If a robot's shoulder overruns its range, a lug on the turret strikes a sacrificial buffer on the arm. One stands at each end of the travel.

- It sits on a flat seat with an M6 thread, 15 mm deep. Its axis is 184 mm from the shoulder's axis and square to the seat.
- The lug's face must meet it 45 mm from the seat, parallel to it.
- The drive's peak of 12,250 N m must leave it unharmed.
- A run-away brings 1.8 kJ plus the arm's weight. It must be stopped within 18 mm, with no more than about 180 kN on the castings.
- Room: 36 mm across as fitted. Crushed, it can swell to 40 mm between the arm and the turret, but only to 18 mm from its axis toward the shoulder, where the arm's pocket ends.
- It is changed on site from the front, with one common tool.
- 600 a year, indoors, in dust.

The drive pushes with 12,250 / 0.184 = 67 kN, and the buffer must stay whole at that yet give way soon after. Rubber of this size would be far too soft. Half-hard pure aluminium yields at about 110 MPa and squashes without cracking.

A 32 mm slug with an 11 mm hole has 709 mm² and yields at 78 kN, or just over 67 at its chamfered nose. From handbook flow stresses I expect it to take 2.2 kJ in 18 mm and end near 180 kN; a drop test must confirm this.

The crush also makes it thicker. Its 32,500 mm³, pressed to a length of 27 mm, need 1,200 mm². With what is left of its hole that is about 40 mm across on average, and about 44 in the middle if its ends stay at 32. In the 40 mm given it wedges between arm and turret near the end of a full crush, and pushes them apart. A thinner slug is no cure: at 31 mm its nose would yield at 62 kN, under the drive's push.

So I ask the designers of the lower arm and the turret for 46 mm. Where the two castings face each other across the slug, each goes back by 3 mm. The inner wall of the arm's pocket is only 18 mm from the slug's axis, and goes back by 5 mm. Until both castings are cut, the slug misses its need for room.

One M6 screw holds it. Its head sits deep in the hole, on a floor 12 mm thick, so its top is 18 mm from the seat. After the full crush the nose is still 27 mm out, and the lug never reaches the screw. The slug is turned and drilled from bar, with 1 mm chamfers, and painted.

The model, in FreeCAD:

```python
"""Stop buffer."""

import FreeCAD as App
import Part
from FreeCAD import Vector

LEAD_IN = 1
CLEARANCE = {3: 3.4, 4: 4.5, 5: 5.5, 6: 6.6, 8: 9, 10: 11, 12: 13.5, 16: 17.5}
COUNTERBORE = {6: 11, 8: 15, 10: 18, 12: 20, 16: 26}
SLUG = dict(l=45, floor=12, screw=6)
BUFFER = dict(d=32)


def slug_profile(buffer):
    """z = 0 is its seat. Its screw lies deep enough to stay clear of the crushed nose."""
    hole, room, c = CLEARANCE[SLUG["screw"]], COUNTERBORE[SLUG["screw"]], LEAD_IN
    d, l, floor = buffer["d"], SLUG["l"], SLUG["floor"]
    return [(hole, 0), (d - 2 * c, 0), (d, c), (d, l - c), (d - 2 * c, l), (room, l), (room, floor), (hole, floor)]


profile = slug_profile(BUFFER)

points = [Vector(d / 2, 0, z) for d, z in profile]
face = Part.Face(Part.makePolygon(points + points[:1]))
piece = face.revolve(Vector(0, 0, 0), Vector(0, 0, 1), 360)

result = piece
Part.show(result)
```
